Two 12 mm lenses turn a telescope's image upright, and they need a common holder. Distances run rearward from the holder's front end, which seats against a shoulder with a 12 mm opening, in a 14.1 mm bore 5 mm deep.

The first lens's flat face must lie at 36.5 mm. From there lens, spacer and second lens make a stack 45.5 mm long, loaded from the rear. A ring with an M12.5 x 0.5 stud, 4 mm long, and a 14 mm head presses on the last lens; the head must not bottom before the stack is tight.

Light needs 10 mm at the lenses. The holder sits inside a tube of 17 mm bore and carries no load but the glass. Reflections off its inside would wash out the image. We need 1,200 a year, and the lenses must stay on one axis.

Both lenses share one bore, which puts them on one axis without adjustment. I start from drawn C260 tube, 14 mm outside to suit the seat, with a wall thick enough to leave a lip at 10 mm.

The rear is bored 12.1 mm, 0.1 mm over the lenses, up to 36.5 mm from the front. The 1 mm lip left there is the seat for the first lens. In front of the lip the bore opens to 12 mm, like the shoulder's opening, so the long wall stands back from the 10 mm light path.

The stack ends at 82 mm and the ring's stud reaches 4 mm further, to 86 mm. The tube stops at 85.5 mm. The ring's head therefore stays 0.5 mm clear, and the thread always tightens on glass. The M12.5 x 0.5 thread is 4 mm long and leaves 0.75 mm of wall.

The tube is blackened all over after soldering into its seat.

The part in FreeCAD (millimetres):

```python
"""Erector tube."""

import FreeCAD as App
import Part
from FreeCAD import Vector

LENS_D = 12
LENS_PLAY, CLEAR_D, LENS_TUBE_D, LENS_THREAD, LENS_THREAD_L = 0.1, 10, 14, 12.5, 4  # M12.5 x 0.5
ERECTOR_SHADE = 12
ERECTOR_SEAT = 36.5
ERECTOR_L = 85.5
LIP = 1


def disc(d, z0, z1):
    """A round step, or a bore, from z0 to z1."""
    return Part.makeCylinder(d / 2, z1 - z0, Vector(0, 0, z0))


result = (
    disc(LENS_TUBE_D, 0, ERECTOR_L)
    .cut(disc(ERECTOR_SHADE, 0, ERECTOR_SEAT - LIP))
    .cut(disc(CLEAR_D, 0, ERECTOR_L))
    .cut(disc(LENS_D + LENS_PLAY, ERECTOR_SEAT, ERECTOR_L))
    .cut(disc(LENS_THREAD, ERECTOR_L - LENS_THREAD_L, ERECTOR_L))
    .removeSplitter()
)
Part.show(result)
```
